Along the top of each side of a painted bedside cabinet, a rail joins two posts 434 mm apart, holds the upper edge of the side panel and supports the top board, which can put 250 N on it. Each post is 30 mm thick with a groove 9.2 wide and 12 deep, starting 6 mm from the outer face; the panel is 9 mm thick, lies on the same line, and its upper edge is 21 mm below the top of the case. A crown moulding covers the outside for the top 32 mm and must be held from inside with no visible fixing; it is 30 mm thick in its top 13 mm and 12 mm below that, and 4,000 rails are needed a year.

I make the rail from pine, 30 mm thick to lie flush with the posts and 32 mm high so that the crown just hides it. A groove 12 mm deep and 9.2 wide in the lower edge takes the panel, which enters 11 mm.

The groove runs out through both ends, which is the simplest cut. It leaves tongues 9 mm thick, 11 long and 20 high, and these fit the same post grooves as the panel. Counting only the 20 mm of solid wood above the groove, 250 N spread over 434 mm gives 6.8 MPa, which pine carries easily.

Two countersunk 4 mm holes, 110 mm either side of the middle, let screws reach the crown from inside. They lie 10 mm below the top edge, where the crown is thick enough to hold a screw without it breaking through.

The model, in OpenSCAD:

```openscad
// Upper side rail. Lies behind its moulding; drawn upside down, with z counting
// down from the top of the case, so the grooved lower edge is up here.

$fn = 96;

DEPTH = 520;
STILE_W = 43;
STILE_T = 30;
RECESS = 6;
PANEL_T = 9;
GROOVE_D = 12;
PLAY = 0.2;
END_PLAY = 1;
h = 32;
CLEAR_D = 4;
HEAD_D = 7;
RAIL_PLACES = [-110, 110];
SCREW_DOWN = 10;
SPAN = DEPTH - 2 * STILE_W;
RAIL_L = SPAN + 2 * (GROOVE_D - END_PLAY);

eps = 0.01;

module tongue() {
    translate([-RAIL_L / 2, RECESS, 0])
        cube([RAIL_L, PANEL_T, h - GROOVE_D]);
}

module groove() {
    translate([-RAIL_L / 2, RECESS, h - GROOVE_D])
        cube([RAIL_L, PANEL_T + PLAY, GROOVE_D + eps]);
}

module screw_hole() {
    rotate([90, 0, 0]) {
        translate([0, 0, -eps])
            cylinder(d = CLEAR_D, h = STILE_T + 2 * eps);
        // 90 degree countersink
        translate([0, 0, -eps])
            cylinder(r1 = HEAD_D / 2 + eps, r2 = 0, h = HEAD_D / 2 + eps);
    }
}

module rail() {
    difference() {
        union() {
            translate([-SPAN / 2, 0, 0])
                cube([SPAN, STILE_T, h]);
            tongue();
        }
        groove();
        for (x = RAIL_PLACES)
            translate([x, STILE_T, SCREW_DOWN])
                screw_hole();
    }
}

rail();
```
